A field rover's lower suspension arm is built round this member, which joins two pivot eyes to the strut and, by a gusset on each side, to the wheel's pins. From the pivot axis, the eyes lie 105 mm to each side with flats 12 mm out, the wheel's pins lie 190 mm out, and the strut's pin is 92 mm out and 32 mm above the arm's plane, in a fork that covers 19 to 49 mm on one side; a travel sensor's lug covers 23 to 33 mm on the other. The strut pushes with up to 1.44 kN, the arm swings from 36° below level to 32° above, and a motor housing 112 mm in diameter, centred at the height of the wheel's pins, keeps its face 60 mm inside them; 12 a year, outdoors.

One tube bent to a U joins both eyes without a weld at its corners. I use 25.4 x 2 mm tube in S355. Taken as a straight beam over the full 210 mm, the strut's push gives 1440 x 71 x 139 / 210 = 68 N m. Divided by 798 mm³ that is 85 MPa, so the tube has ample reserve for the welds.

The cross part lies 92 mm out, straight under the strut's pin, so the fork stands square on it. At full droop the motor housing comes closest, and about 7 mm remains.

The two bends have a 55 mm centre radius. That leaves 100 mm of straight tube in the middle, from -50 to 50 mm, and the fork's outer cheek ends at 49 mm. A larger radius would put it on the curve. The legs keep 25 mm straight and end square on the eyes' flats. The gussets follow the bends' outsides.

The eyes' flats shut the tube at both ends, and without a vent hot air would blow through the last weld and leave it porous. So a 3.2 mm hole goes through one wall in the middle of the cross part, at mid-height on the side toward the pivots, where the strut's push hardly strains it. The hole is drilled before welding and sealed after painting, to keep the rain out.

The part in CadQuery (millimetres):

```python
"""Lower loop."""

import cadquery as cq

LOOP_D, LOOP_WALL = 25.4, 2
VENT_HOLE = 3.2  # lets the air out while the eyes are welded on; sealed after painting
PIVOT_X = 105  # wishbone pivots, each side of the axle
EYE_FLAT = 12
LOWER_TIP, LOWER_BEND = 92, 55
tip = LOWER_TIP
bend = LOWER_BEND

path = (
    cq.Workplane("XY")
    .moveTo(-PIVOT_X, EYE_FLAT)
    .lineTo(-PIVOT_X, tip - bend)
    .tangentArcPoint((-PIVOT_X + bend, tip), relative=False)
    .lineTo(PIVOT_X - bend, tip)
    .tangentArcPoint((PIVOT_X, tip - bend), relative=False)
    .lineTo(PIVOT_X, EYE_FLAT)
)

tube = (
    cq.Workplane("ZX", origin=(-PIVOT_X, EYE_FLAT, 0))
    .circle(LOOP_D / 2)
    .circle(LOOP_D / 2 - LOOP_WALL)
    .sweep(path)
)

# only through the wall toward the pivots
vent = (
    cq.Workplane("ZX", origin=(0, tip - LOOP_D, 0))
    .circle(VENT_HOLE / 2)
    .extrude(LOOP_D)
)

result = tube.cut(vent)
```
